This conductor links a clamped wire to the normally open pin of a relay: 6 A, 250 V, 300,000 a year. From the wire's mouth on its axis (X inward, Y up, depth from the socket's middle plane), the wire runs 45° down and inward at depth 3.75. It needs a floor 1.05 mm below its axis and a stop 17.5 mm along; its 13 N spring hooks 3.4 mm above the axis, 16 mm along. The 0.5 mm thick pin stands at X 23.1, from Y 30.9 to 27.4, pressed from the mouth's side by a 2.4 mm wide leaf joined to this part. A 0.8 mm bridge strip enters a 1.0 mm slit ending at X 10.5, Y -16.3, sloping 15° down inward. Another live part reaches to X 22.3 at Y 10.5 and needs 3 mm of air; its bar then crosses level at Y 14.0, at depths 0.65 to 3.05. Walls stand at depths 0.6 and 6.2.

The straight way up to the pin is blocked: a bar there would pass the neighbour's corner at only 0.9 mm. This bar therefore climbs at X 26.4, 3.6 mm clear of that corner, and jogs 2.7 mm back toward the mouth above it.

It still has to cross the neighbour's level bar. There it is cut to depths 3.65 to 6.05, which leaves a 0.6 mm gap for an insulating sheet. The neck is 2.4 x 0.8 mm, so 6 A gives 3.1 A/mm²; elsewhere the bar is up to 5.4 mm wide.

At the wire the strip is bent to a C. Its floor takes the contact force, its back stops the wire and its roof holds the spring's foot. A 2.3 mm wide leaf below reaches into the bridge slit.

All this comes from one 0.8 mm strip of brass C260, stamped, bent at 0.8 mm inner radius and tinned. The tip leans away from the pin to lead it in.

The part in CadQuery (millimetres):

```python
"""Normally open conductor, in the whole socket's coordinates: the wire's mouth on its axis lies at X -32.4, Y 39.3."""

import math
import cadquery as cq

HALF = 7  # half the socket's width
BAY_X0 = -11.2
BAY_X1 = 18.2
FLOOR = 70.2
ROW = 3.75
PIN_NO = -9.3
TIER_MID, TIER_REACH, TIER_TOP, TIER_STEP, TIER_PITCH = 4.2, 29.2, 63.5, 7.1, 20.5
NO = cq.Location(cq.Vector(TIER_MID - TIER_REACH - TIER_STEP, TIER_TOP - TIER_PITCH))
CLAMP = cq.Location(cq.Vector(0, -3.4), cq.Vector(0, 0, 1), -45)
STRIP_T, STRIP_R, STRIP_IN, STRIP_OUT = 0.8, 0.8, 0.65, 6.05
FACE_Y, WIRE_STOP, ROOF_Y, HEEL_X = -1.85, 17.9, 3.4, 15.85
CAGE = [(17.5, -4.5), (16.45, -5.55), (10.5, -5.55), (10.5, FACE_Y), (WIRE_STOP, FACE_Y), (WIRE_STOP, ROOF_Y)]  # bridge leaf, contact face, wire stop
LEAF_ZONE, LEAF_IN, LEAF_OUT, CAGE_ZONE, CAGE_OUT = (9, -7, 19, -3.9), 1.7, 4, (9, -7, 19, 1.3), 5.3  # set back 3 from the socket's side face, at depth 7, and from the seam round its cover
NO_BAR = PIN_NO + STRIP_T / 2 + 0.2  # lies beside its pin
NO_RISE = 15
LANE_X, JOG = -6, (54.8, 58)  # normally open passes common in this lane
NO_NECK = (-10, 49.3, -4, 58.6)
NECK_W = 2.4
SOCKET_ZONE, SOCKET_W, SOCKET_LIP = (BAY_X0, 62.1, BAY_X1, FLOOR), 2.4, [(0, 68), (0.3, 69)]  # narrowed to the pin's row
SOCKET = [(SOCKET_ZONE, 0, ROW - SOCKET_W / 2), (SOCKET_ZONE, ROW + SOCKET_W / 2, HALF)]


def at(frame, points):
    """Points given from the clamp, or from the bar's middle line beside the pin, placed in the side view."""
    return [(frame * cq.Location(cq.Vector(*p))).toTuple()[0][:2] for p in points]


def box(x0, y0, x1, y1):
    return [(x0, y0), (x1, y0), (x1, y1), (x0, y1)]


def left(direction):
    return cq.Vector(-direction.y, direction.x)


def band(path, width, radius=STRIP_R + STRIP_T / 2):
    """The section of a bent strip along its middle line."""
    points = [cq.Vector(*p) for p in path]
    first = points[0] + left((points[1] - points[0]).normalized()) * (width / 2)
    section = cq.Workplane("XY", origin=(0, 0, STRIP_IN)).moveTo(first.x, first.y)
    # up one side of the strip, across its end, and back down the other
    for way in (points, points[::-1]):
        for a, b, c in zip(way, way[1:], way[2:]):
            u, v = (b - a).normalized(), (c - b).normalized()
            turn = math.atan2(u.cross(v).z, u.dot(v))
            run = radius * math.tan(abs(turn) / 2)
            centre = b - u * run + left(u) * math.copysign(radius, turn)
            start = b - u * run + left(u) * (width / 2)
            middle = centre + (b - centre).normalized() * (radius - math.copysign(width / 2, turn))
            end = b + v * run + left(v) * (width / 2)
            section = section.lineTo(start.x, start.y).threePointArc((middle.x, middle.y), (end.x, end.y))
        across = left((way[-1] - way[-2]).normalized()) * (width / 2)
        p, q = way[-1] + across, way[-1] - across
        section = section.lineTo(p.x, p.y).lineTo(q.x, q.y)
    return section.close()


def prism(points, z0, z1):
    return cq.Workplane("XY", origin=(0, 0, z0)).polyline(points).close().extrude(z1 - z0)


def heel(heading):
    """The corner at which a conductor leaves its roof, to run on at this angle in the side view."""
    return HEEL_X - (STRIP_R + STRIP_T / 2) * math.tan(math.radians(135 - heading) / 2), ROOF_Y


def load_path(tier, heading, *upward):
    """Round the clamp, along the heading to the first upright, and up to the pin."""
    path = at(tier * CLAMP, [*CAGE, heel(heading)])
    (x, y), lane = path[-1], upward[0][0]
    return [*path, (lane, y + (lane - x) * math.tan(math.radians(heading))), *upward]


NO_PATH = load_path(NO, NO_RISE, (LANE_X, JOG[0]), (NO_BAR, JOG[1]), *at(cq.Location(cq.Vector(NO_BAR, 0)), SOCKET_LIP))


def conductor(path, frame, *trims):
    """A bar that is set back at its clamp and bridge leaf, and wherever `trims` say."""
    bar = band(path, STRIP_T).extrude(STRIP_OUT - STRIP_IN)
    for zone, z0, z1 in ((CAGE_ZONE, CAGE_OUT, HALF), (LEAF_ZONE, LEAF_OUT, HALF), (LEAF_ZONE, 0, LEAF_IN)):
        bar = bar.cut(prism(at(frame, box(*zone)), z0, z1))
    for zone, z0, z1 in trims:
        bar = bar.cut(prism(box(*zone), z0, z1))
    return bar


result = conductor(NO_PATH, NO * CLAMP, *SOCKET, (NO_NECK, 0, STRIP_OUT - NECK_W))
```
